This part holds the swivelling pump head of a pool cleaner down on its cover, and is fitted from below. The head's neck ends in a flat face, our datum, with an internal M52 x 2 thread that starts 3.3 mm above it and runs to 12.8 mm. Below the thread the neck's bore is about 53 mm wide, with a 0.5 mm chamfer at the face. Twelve notches, 3.4 mm wide and 2.9 mm deep, lie in that face at 28 mm radius for a 2.9 x 9.5 mm locking screw. Around the neck, the cover's journal ends 3.3 mm above the datum, and a 72 mm glide ring 2.95 mm thick has to be held under it with slight play. Lifting the flooded cleaner pulls with 180 N. All the pump's water, 0.75 L/s, rises through the middle, yet no finger may reach the impeller 19 mm above the datum. A filter lies 16.7 mm below. Make 50,000 a year for chlorinated water.

The part tightens against the neck's end face, so the parts themselves set the swivel's play: 3.3 − 2.95 = 0.35 mm when it is tight. To bring its locking screw to a notch, it is then turned back by up to 360/12 = 30 degrees. That adds up to 2 × 30/360 = 0.17 mm, so the play ends between 0.35 and 0.52 mm. A 76 mm flange, 3.2 mm thick, reaches under the whole glide ring.

It is moulded in ABS, and the M52 x 2 thread is cut afterwards, which spares the mould an unscrewing insert. Over some 9 mm of thread 180 N is a trifle. The thread starts 3.2 mm above the flange, which leaves the tool room to run out.

The bore stays about 43 mm wide for the water. Two crossed ribs, 2.4 mm thick, and a ring of about 22 mm leave no opening wider than 10 mm, so a 12 mm test finger stays out. The ribs also give a forked key its grip for screwing the plate in; they end flush with the flange, so bare fingers find no hold.

A boss at 28 mm radius reaches 7 mm below the datum. From there the 9.5 mm screw enters a notch by 2.3 to 2.5 mm and locks the thread.

The part in build123d (millimetres):

```python
"""Retaining plate, as fitted: z points up from the pool's floor, and the datum, the end face of the head's neck, lies at z = 150.7."""

import math
from build123d import *

DRAFT = 1
RIB_DRAFT = 0.6
ROOT = 0.9
BORE_Z = 154
GLIDE_R = 36
GLIDE_T, END_PLAY = 2.95, 0.35
THREAD_D = 52
THREAD_Z = (BORE_Z - GLIDE_T - END_PLAY, 163.5)
LOCK_R = 28
LOCK_Z = THREAD_Z[0] - 7


def slope(degrees):
    return math.tan(math.radians(degrees))


def outline(corners, grow=0):
    """A closed wire through corners (u, v) or (u, v, radius), moved outward by grow."""
    spots = [Vector(c[0], c[1]) for c in corners]
    hand = math.copysign(1, sum(a.cross(b).Z for a, b in zip(spots, spots[1:] + spots[:1])))
    bends = []
    for before, spot, after, corner in zip(spots[-1:] + spots, spots, spots[1:] + spots[:1], corners):
        a, b = (spot - before).normalized(), (after - spot).normalized()
        spot += Vector(a.Y + b.Y, -a.X - b.X) * (hand * grow / (1 + a.dot(b)))
        radius = max(corner[2] + grow * math.copysign(1, a.cross(b).Z * hand), 0.3) if corner[2:] else 0
        back = radius * slope(a.get_angle(b) / 2)
        bends.append((spot - a * back, a, spot + b * back))
    edges = []
    for (start, way, end), following in zip(bends, bends[1:] + bends[:1]):
        edges += [Edge.make_tangent_arc(start, way, end)] if start != end else []
        edges.append(Edge.make_line(end, following[0]))
    return Wire(edges)


def rect(width, length, radius=0, at=(0, 0)):
    return [(at[0] + u * width / 2, at[1] + v * length / 2, radius)[:3 if radius else 2] for u, v in ((-1, -1), (1, -1), (1, 1), (-1, 1))]


def prism(corners, start, end, draft=0, grow=0, on=Plane.XY):
    """The outline extruded from start to end along the plane's normal; with draft it narrows on the way."""
    first = on.offset(start) * outline(corners, grow)
    if not draft:
        return Solid.extrude(Face(first), on.z_dir * (end - start))
    return Solid.make_loft([first, on.offset(end) * outline(corners, grow - abs(end - start) * slope(draft))], ruled=True)


def post(at, d, start, end, draft=0, on=Plane.XY):
    """A round post of diameter d at start, which narrows by draft toward end."""
    foot, tall = Plane(on.from_local_coords((*at, start)), z_dir=on.z_dir * (end - start)), abs(end - start)
    return Solid.make_cone(d / 2, d / 2 - tall * slope(draft), tall, foot) if draft else Solid.make_cylinder(d / 2, tall, foot)


def spun(corners, grow=0, angle=360):
    """The section (radius, z) revolved about z."""
    return Solid.revolve(Face(Plane.XZ * outline(corners, grow)), angle, Axis.Z)


def brick(x, y, z):
    return Solid.make_box(*(abs(b - a) for a, b in (x, y, z)), Plane((min(x), min(y), min(z))))


def cut(*tools):
    add(list(tools), mode=Mode.SUBTRACT)


def inside_corners(part, where=lambda middle: True, room=False):
    """The sharp hollow edges of a solid whose middle lies where asked; of a room, the edges that will be hollow in the wall round it."""
    sides, found = {}, ShapeList()
    for face in part.faces():
        for edge in face.edges():
            sides.setdefault(edge, []).append((face, edge))
    for (face, edge), *others in sides.values():
        if others and where(middle := edge @ 0.5):
            a, b = face.normal_at(middle), others[0][0].normal_at(middle)
            if a.get_angle(b) > 25 and (a.cross(b).dot(edge % 0.5) > 0) == room:
                found.append(edge)
    return found


# Screws against the end of the head's neck and leaves the swivel its end play; a screw in its flange then stands in a notch of the neck
(low, top), r = THREAD_Z, THREAD_D / 2
with BuildPart() as plate:
    add(spun([(r - 4.1, top), (r - 1.2, top), (r - 0.09, top - 1.2), (r + 0.05, low, ROOT), (GLIDE_R + 2, low), (GLIDE_R + 1.9, low - 3.2), (r - 4.3, low - 3.2)]))
    add([prism(rect(2 * r - 4, 2.4), low - 3.2, top - 1, DRAFT).rotate(Axis.Z, 90 * k + 45) for k in range(2)])  # finger ribs
    add(spun([(10.1, low - 3.2), (11.9, low - 3.2), (11.8, low + 1), (10.2, low + 1)]))  # keeps fingers from the impeller
    fillet(inside_corners(plate.part, lambda p: low + 2 < p.Z < top - 2), ROOT)
    add(post((LOCK_R, 0), 6.2, low - 3, LOCK_Z, DRAFT))
    cut(post((LOCK_R, 0), 2.4, LOCK_Z, low, RIB_DRAFT), brick((GLIDE_R + 1.5, 60), (-10, 10), (low - 4, low + 1)))  # hole of the lock screw, flat for the gate

result = plate.part
```
